Three equal covers, one above another, close the back of the cabinet. Design one; it is used 450 times a year.

Datum: the middle of one cover's field. Fields repeat every 760 mm in height. The corner posts leave an opening 1092 mm wide and 25 mm deep, and at its bottom each post has M6 threads at 531 mm from the middle, 247 mm above and below. The cover's face should lie flush with the posts.

Behind it run live bars, so no opening may let a 12 mm finger through. Warm air must leave by the upper part: at least 4,500 mm² in each cover, shielded from drips. One person takes it off for servicing, so keep it under 20 kg. It is painted, and stands in a dry room.

A flat sheet this size would drum and bow, so I fold it into a pan: 2 mm DC01 with 25 mm flanges on all four sides. The flanges reach the bottom of the recess, which puts the face flush.

The pan is 1086 × 757 mm, leaving 3 mm to each post and 3 mm between covers. It weighs about 14 kg.

Air leaves through twelve louvres in four columns of three, starting 190 mm above the middle. They open downward, so drips run past. Each is 95 mm long with a 5 mm throat, about 430 mm², or 5,160 in all, and no finger enters. One punch tool makes every louvre.

The posts' threads lie 25 mm behind the face, and a screw would pull the sheet in. The four 9 mm holes therefore take the spigots of turned sleeves, welded in behind, which carry the screw's pull to the post. The flanges stop short at the corners, so the pan folds without corner welds.

The model, in build123d:

```python
"""Rear cover."""

import math
from build123d import *

SKIN_T = 2
POST_STEP = 25
ROW_X = 531
ROW_PITCH = 38
COVER_X = 543
REAR_PITCH, REAR_SCREW_Z = 20 * ROW_PITCH, 6.5 * ROW_PITCH  # rear covers
SLEEVE_SPIGOT = 9
LOUVRE_L, LOUVRE_W, LOUVRE_H, LOUVRE_PITCH = 95, 19, 7, 26
COVER_LOUVRES = ((142, 3), (272, 6), (402, 6))
CUT = Mode.SUBTRACT


def both(*values):
    return [side * v for v in values for side in (-1, 1)]


def facing_up(edges):
    face = Face(Wire(edges))
    return face if face.normal_at().Z > 0 else -face


def outline(*corners):
    """A polygon; a corner (a, b, r) is rounded."""
    spots, bends = [Vector(*c[:2]) for c in corners], []
    for k, (corner, here) in enumerate(zip(corners, spots)):
        r = corner[2] if len(corner) > 2 else 0
        back, ahead = (spots[k - 1] - here).normalized(), (spots[(k + 1) % len(spots)] - here).normalized()
        half = math.radians(back.get_angle(ahead)) / 2
        reach = r / math.tan(half)
        bends.append((here + back * reach, here + (back + ahead).normalized() * (r / math.sin(half) - r), here + ahead * reach) if r else (here,))
    edges = []
    for last, bend in zip(bends[-1:] + bends, bends):
        if (bend[0] - last[-1]).length > 1e-6:
            edges.append(Edge.make_line(last[-1], bend[0]))
        if len(bend) == 3:
            edges.append(Edge.make_three_point_arc(*bend))
    return facing_up(edges)


def circles(d, centres=((0, 0),)):
    return [Face(Wire.make_circle(d / 2, Plane((a, b, 0)))) for a, b in centres]


def folded(t, *path, r=None):
    """The section of a folded sheet, which lies to the left of the path; the inside radius is r, or t."""
    r, spots = r or t, [Vector(*p) for p in path]
    lefts = [Vector(0, 0, 1).cross(b - a).normalized() for a, b in zip(spots, spots[1:])]
    near, far = [], []
    for here, before, after in zip(spots, lefts[:1] + lefts, lefts + lefts[-1:]):
        there, turn = here + (before + after) * (t / (1 + before.dot(after))), before.cross(after).Z
        radii = (0, 0) if abs(turn) < 1e-6 else (r + t, r) if turn > 0 else (r, r + t)
        near.append((here.X, here.Y, radii[0]))
        far.append((there.X, there.Y, radii[1]))
    return outline(*near, *far[::-1])


def pad(axis, start, end, *faces, mode=Mode.ADD):
    """Extrudes a sketch along an axis; its coordinates are (y, z) for X, (x, z) for Y and (x, y) for Z."""
    plane, way = {"X": (Plane.YZ.offset(start), (1, 0, 0)), "Y": (Plane.XZ.offset(-start), (0, 1, 0)), "Z": (Plane.XY.offset(start), (0, 0, 1))}[axis]
    extrude([plane.location * f for f in faces], amount=end - start, dir=way, mode=mode)


def pocket(axis, start, end, *faces):
    pad(axis, start, end, *faces, mode=CUT)


def holes(axis, start, end, d, centres=((0, 0),)):
    pocket(axis, start, end, *circles(d, centres))


def louvres(y, centres):
    """Louvres in a sheet whose outer face lies at y and looks toward -y; they open downward."""
    l, w, h = LOUVRE_L / 2, LOUVRE_W / 2, LOUVRE_H
    a, b, c, d, e, f = (-l, 0, -w), (l, 0, -w), (l, 0, w), (-l, 0, w), (h - l, -h, -w), (l - h, -h, -w)
    hood = Solid(Shell([Face(Wire.make_polygon(side)) for side in ((a, d, c, b), (a, b, f, e), (e, f, c, d), (b, c, f), (a, e, d))])).fix()
    add([Pos(x, y, z) * hood for x, z in centres])
    add([Pos(x, y + SKIN_T, z) * hood for x, z in centres], mode=CUT)


def pan(x0, x1, z0, z1, y=0, across=None, deep=POST_STEP):
    """A skin pan with its face at y and four flanges toward +y, relieved at the corners."""
    back, relief = y + deep, 2 * SKIN_T
    pad("Z", z0 + relief, z1 - relief, folded(SKIN_T, *(across or [(x0, back), (x0, y), (x1, y), (x1, back)])))
    pad("X", x0 + relief, x1 - relief, folded(SKIN_T, (back, z1), (y, z1), (y, z0), (back, z0)))


REAR_LOUVRES = [(x, 190 + k * LOUVRE_PITCH) for column, _ in COVER_LOUVRES[1:] for x in both(column) for k in range(3)]

with BuildPart() as part:
    pan(-COVER_X, COVER_X, 1.5 - REAR_PITCH / 2, REAR_PITCH / 2 - 1.5)
    louvres(0, REAR_LOUVRES)
    holes("Y", 0, SKIN_T, SLEEVE_SPIGOT, [(x, z) for x in both(ROW_X) for z in both(REAR_SCREW_Z)])

result = part.part
```
